A glass column 40 mm across is held between two jaws. We need the rear one, which doesn't move.

- Datum: the column's axis. The jaw bolts to a 12 mm square bar whose rear face lies 6 mm behind the axis, by two M3 screws at 62 and 75 mm to the side.
- An M4 bolt at 38 mm screws through the jaw from behind and pulls the two jaws together. A hard turn of its wing nut, 1 N m, gives about 1250 N; the column then pushes back with 560 N.
- Where it touches glass, the jaw wears a bought silicone sleeve, 12 x 5 mm inside with a 1.5 mm wall.
- It must reach round behind the column far enough to centre it.
- Splashes of salt buffer. Quantity: 600 a year.

The wing nut sets the sizes. At the M4 hole the arm bends with 560 N x 38 mm = 21 N m. A section 12 mm wide and 10 mm deep, less the hole, has 133 mm³ and sees 160 MPa. 6061-T6 yields at about 240, so a hard turn doesn't bend it.

The sleeve fixes the finger at 12 x 5 mm. It curves round the column at a mean radius of 23.9 mm, which leaves the silicone squeezed by 0.1 mm. It ends at 150 degrees, past the column's back, so the tube centres itself. A 6.5 mm fillet brings the arm's depth close to the load: the finger's free lever is about 17 mm and its stress about 190 MPa, the tightest spot.

The outline is flat and constant in width, so I mill it from 12 mm plate, then cross-drill two clearance holes and tap the M4. Left bare, it would miss one need: salt buffer pits 6061, worst under the sleeve and round the steel bolt. So I have it anodised, about 10 µm thick, and sealed, once the holes are made. Half of that layer grows outward, which takes 0.02 mm off the M4 thread's pitch diameter; a standard 6g bolt has that much play.

CAD program (FreeCAD, mm):

```python
"""Fixed jaw: 6061-T6, anodised 0.01 thick and sealed once the holes are made."""

import math
import FreeCAD as App
import Part
from FreeCAD import Vector

CLEAR_M3 = 3.4
BODY_SIDE = 12
BODY_SCREWS = (62, 75)
JAW_TAIL, JAW_STUD_X, JAW_ARC, JAW_BLEND = 82, 38, (48, 150), 6.5
FINGER_T = 5
THUMB_W = BODY_SIDE
FIXED_JAW_DEEP = 10
SLEEVE_WALL, SLEEVE_SQUEEZE = 1.5, 0.1
GLASS_D = 40
JAW_R = GLASS_D / 2 + SLEEVE_WALL - SLEEVE_SQUEEZE + FINGER_T / 2


def polar(r, angle, centre=Vector(0, 0, 0)):
    """The point at radius r and angle (degrees) about a centre."""
    a = math.radians(angle)
    return centre + Vector(r * math.cos(a), r * math.sin(a), 0)


def jaw_profile(tail, stand, deep):
    """An arm that lies stand from the clamp's middle, and a finger that curves round the column."""
    r = FINGER_T / 2
    inner, outer = JAW_R - r, JAW_R + r
    top = stand + deep
    end = JAW_ARC[1]
    tip = polar(JAW_R, end)

    # centres of the rounded corners where the finger meets the arm
    root = math.degrees(math.asin((stand + r) / (inner + r)))
    root_centre = polar(inner + r, root)
    blend = math.degrees(math.asin((top + JAW_BLEND) / (outer + JAW_BLEND)))
    blend_centre = polar(outer + JAW_BLEND, blend)
    tail_centre = Vector(tail - r, top - r, 0)

    root_foot = Vector(root_centre.x, stand, 0)
    blend_foot = Vector(blend_centre.x, top, 0)
    tail_top = Vector(tail - r, top, 0)
    tail_side = Vector(tail, top - r, 0)
    tail_foot = Vector(tail, stand, 0)

    edges = [
        Part.Arc(polar(inner, root), polar(inner, (root + end) / 2), polar(inner, end)),
        Part.Arc(polar(inner, end), polar(r, end + 90, tip), polar(outer, end)),
        Part.Arc(polar(outer, end), polar(outer, (blend + end) / 2), polar(outer, blend)),
        Part.Arc(polar(outer, blend), polar(JAW_BLEND, (blend + 180 + 270) / 2, blend_centre), blend_foot),
        Part.LineSegment(blend_foot, tail_top),
        Part.Arc(tail_top, polar(r, 45, tail_centre), tail_side),
        Part.LineSegment(tail_side, tail_foot),
        Part.LineSegment(tail_foot, root_foot),
        Part.Arc(root_foot, polar(r, (root + 180 + 270) / 2, root_centre), polar(inner, root)),
    ]
    return Part.Face(Part.Wire([edge.toShape() for edge in edges]))


# one finger, behind the column
profile = jaw_profile(JAW_TAIL, BODY_SIDE / 2, FIXED_JAW_DEEP)
profile.translate(Vector(0, 0, -THUMB_W / 2))
jaw = profile.extrude(Vector(0, 0, THUMB_W))

holes = [(JAW_STUD_X, 4), *[(x, CLEAR_M3) for x in BODY_SCREWS]]  # M4 for the stud
for x, d in holes:
    jaw = jaw.cut(Part.makeCylinder(d / 2, GLASS_D, Vector(x, 0, 0), Vector(0, 1, 0)))

result = jaw
Part.show(result)
```
